Design the foot that joins a robotic arm's post to the slotted beam under it.

Datum: the post's axis; x along the vehicle, y toward the beam's end, which is 30 mm away.

- Above: a 40 mm square post with M5 threads in its end at (±13, ±13). The arm's round shell slips over the post and widens from 68 mm at the foot to 82 mm higher up, so nothing can be tightened from above inside that.
- Below: the beam's flat top, 120 mm wide in x. M5 screws from above hold the part to it at (±45, ±22.5).

The arm tips the post with up to 40 N m in any direction and weighs about 75 N. The part must lie flat on the beam. It stands outdoors. Five a year are needed.

The part is a flat spreader between two screw patterns, so I cut it by laser from 6061-T6 plate and countersink it afterwards.

The post's four screws go in from below, before the foot is set on the beam, because the arm's shell covers the top. Their heads must be flush, or the plate would rock. An M5 countersink takes 2.9 mm, so 3 mm plate would leave almost nothing under the head; 5 mm leaves 2.1.

Tipped, the post bears at worst on its far edge, 20 mm from its axis. The pair of beam screws opposite then takes 40/0.065 = 615 N along x, but 40/0.0425 = 940 N along y. Tipped cornerwise, one screw takes up to √(308² + 470²) = 560 N. It pulls 32 mm outside the post's nearest screws in x, where the countersinks weaken the plate. Counting only half the plate's width, that is 560 × 32 = 17,900 N mm on (35 − 11.2) × 5²/6 = 99 mm³, or 180 MPa. 6061-T6 yields at about 275 MPa, so 5 mm holds.

At 110 × 70 mm the plate reaches 10 mm or more past every beam screw's centre. It overhangs the beam's end by 5 mm, so its corners are rounded to 6 mm.

The part in OpenSCAD (millimetres):

```openscad
// Arm plate.

$fn = 96;

CLEAR = 5.5;  // M5
SINK = 2.24 * 5;
PLATE_T = 5;
BODY_W = 340;
PANEL_T = 1.5;
RAIL = 12;
RAIL_Y = BODY_W / 2 - PANEL_T - RAIL / 2;
BEAM_H = 30;
BEAM_BOLT_X = 1.5 * BEAM_H;
ARM_Y = 140;
ARM_PLATE_L = 110;
ARM_PLATE_W = 70;
ARM_PLATE_CORNER = 6;
POST_SCREWS = 26;
eps = 0.1;

module grid_of(dx, dy) {
    for (x = [-dx / 2, dx / 2], y = [-dy / 2, dy / 2])
        translate([x, y]) children();
}

// A countersunk hole that runs down from z = 0
module sunk_hole(d, depth, sink) {
    rotate_extrude()
        polygon([
            [0, 1],
            [0, -depth - eps],
            [d / 2, -depth - eps],
            [d / 2, (d - sink) / 2],
            [sink / 2, 0],
            [sink / 2, 1]
        ]);
}

module centred(size, corner) {
    offset(r = corner)
        square([size[0] - 2 * corner, size[1] - 2 * corner], center = true);
}

module arm_plate_outline() {
    difference() {
        centred([ARM_PLATE_L, ARM_PLATE_W], ARM_PLATE_CORNER);
        grid_of(2 * BEAM_BOLT_X, 2 * (RAIL_Y - ARM_Y))
            circle(d = CLEAR);
    }
}

difference() {
    linear_extrude(PLATE_T) arm_plate_outline();
    grid_of(POST_SCREWS, POST_SCREWS)
        rotate([180, 0, 0]) sunk_hole(CLEAR, PLATE_T, SINK);
}
```
